A felling head's knife pushes the stem against a folded throat wall. We need the piece that carries this push to the rear plate. Datum: ground line, midway between the jaw pivots; x right, y back, z up.

The wall's lower edge is at z 95. Its back face has its apex at (0, -95) and bends at (±108, -125), from where both flanks run forward. The rear plate's front face is at y 225. At stall the wall takes 93 kN, directed back and about 26° to the left.

A saw bar parks below, up to z 88. Between z 103 and 119 a lever swings about (300, -90), reaching 283 mm. At its leftmost, its end is a round of 74 mm radius about (166, 70). An adapter nut at x -240, z 80 on the rear plate needs room for a socket. Welding is possible at both ends. 60 a year.

The load lies in one level plane, so a flat plate does the job: S355, 9.5 mm, laser-cut and welded in with its underside at z 107. That is 12 mm above the wall's edge, clear of the saw bar, and leaves the nut's socket free.

The front edge follows the wall's back face and runs 70 mm along each flank, so that the push enters over both bends. The left edge runs straight to x -270 on the rear plate, because the stem is driven to the left. The right side is cut back to x 50, and stays at least 20 mm clear of the lever all through its swing.

The narrowest section is about 260 mm wide: 93 kN / 2,480 mm² = 38 MPa. Over 400 mm, with hinged ends, the plate would buckle at π²Et²/12L² = 98 MPa. At 6.35 mm it would see 56 MPa and buckle at 44. The rear edge spreads to 500 mm along its weld.

The part in CadQuery (millimetres):

```python
"""Throat strut. It carries the cut from the throat wall's lower edge to the rear plate. x and y are the brief's; z 0 is its underside, at z 107 over the ground line."""

import math
import cadquery as cq

T6 = 6.35
T8 = 7.94
T10 = 9.53
T13 = 12.7
BEND_R = {T6: 15, T8: 18, T10: 30, T13: 40}  # inside radius by thickness
SEAM = 0.1  # root gap where a cut edge meets a curved or folded face


def polar(r, angle, about=(0, 0)):
    return about[0] + r * math.cos(math.radians(angle)), about[1] + r * math.sin(math.radians(angle))


def heading(a, b):
    return math.degrees(math.atan2(b[1] - a[1], b[0] - a[0]))


V_APEX, V_ANGLE = -105, 15.5  # the shallow V that the trunk lies in


def vee(x):
    return x, V_APEX - abs(x) * math.tan(math.radians(V_ANGLE))


THROAT = [(-268, -432), vee(-102), vee(0), vee(102), (235, -268)]
REAR_Y = 225
REAR_HALF = 280
STRUT_FLANK = 70
STRUT_EDGE = [(140, -100, 40), (50, 10, 120), (50, 145, 70), (230, REAR_Y - 14, 10), (230, REAR_Y)]
STRUT_FOOT = (10 - REAR_HALF, REAR_Y)  # the knife drives the stem to the left, so this edge runs straight; a socket reaches the adapter's nut under it


def beside(path, t, d):
    """The line at d to the left of a folded plate's path, with its radii; the metal, t thick, lies left of the path."""
    ways = [heading(a, b) for a, b in zip(path, path[1:])]
    line = [polar(d, ways[0] + 90, path[0])]
    for point, before, after in zip(path[1:], ways, ways[1:]):
        bend = (after - before + 180) % 360 - 180
        line.append((*polar(d / math.cos(math.radians(bend / 2)), before + bend / 2 + 90, point), BEND_R[t] + (t - d if bend > 0 else d)))
    return [*line, polar(d, ways[-1] + 90, path[-1])]


def plate(t, *corners):
    """A plate from its outline, anticlockwise: corners (x, y) and rounded corners (x, y, radius)."""
    part = cq.Workplane("XY").polyline([corner[:2] for corner in corners]).close().extrude(t)
    for corner in corners:
        if len(corner) == 3:
            x, y, radius = corner
            part = part.edges(cq.selectors.NearestToPointSelector((x, y, t / 2))).fillet(radius)
    return part


left_end, left, apex, right, right_end = beside(THROAT, T10, T10 + SEAM)
toes = [polar(STRUT_FLANK, heading(corner, end), corner) for corner, end in ((left, left_end), (right, right_end))]
heels = [polar(24, heading(*flank) + 90, toe) for toe, flank in zip(toes, (THROAT[:2], THROAT[3:]))]

result = plate(T10, heels[0], toes[0], left, apex, right, toes[1], heels[1], *STRUT_EDGE, STRUT_FOOT)
```
